When an actuator's rod overruns its outer limit, a steel washer, 20 mm across, is driven against a steel sleeve. I want something soft between them to take the first contact.

The sleeve has a flange 20 across, and on the washer's side a nose of 14 mm diameter, 1.6 long. The washer should travel 0.4 mm against the soft part before it meets the nose; from there steel carries the load, up to 7400 N. All this sits inside the rod's 22 mm bore, and the rod slides over it on every stroke, so nothing may bulge out to the bore even when fully squeezed. Lithium grease surrounds it, at −20 to +50 °C. We need 3,000 a year.

A flat ring does the job, die-cut from nitrile sheet, which stands the grease. At 90 Shore A it is hard rubber, so it resists noticeably within a short travel.

The thickness follows from the nose: 1.6 plus 0.4 mm of travel is 2 mm. The squeeze thus ends at 20 percent, and the steel nose protects the rubber from the rest of the load. The 14 mm bore centres the ring on the nose.

The outside is the real choice. Rubber keeps its volume, so at 20 percent squeeze the ring's area grows by a quarter. From 20 mm it swells to about 21.2 mm and stays clear of the 22 mm bore. From 21 mm it would swell past 22 mm and jam.

The model, in CadQuery:

```python
"""Buffer."""

import cadquery as cq

BUFFER = (14, 20, 2)


def make_ring(bore, outside, height):
    return cq.Workplane("XY").circle(outside / 2).circle(bore / 2).extrude(height)


result = make_ring(*BUFFER)
```
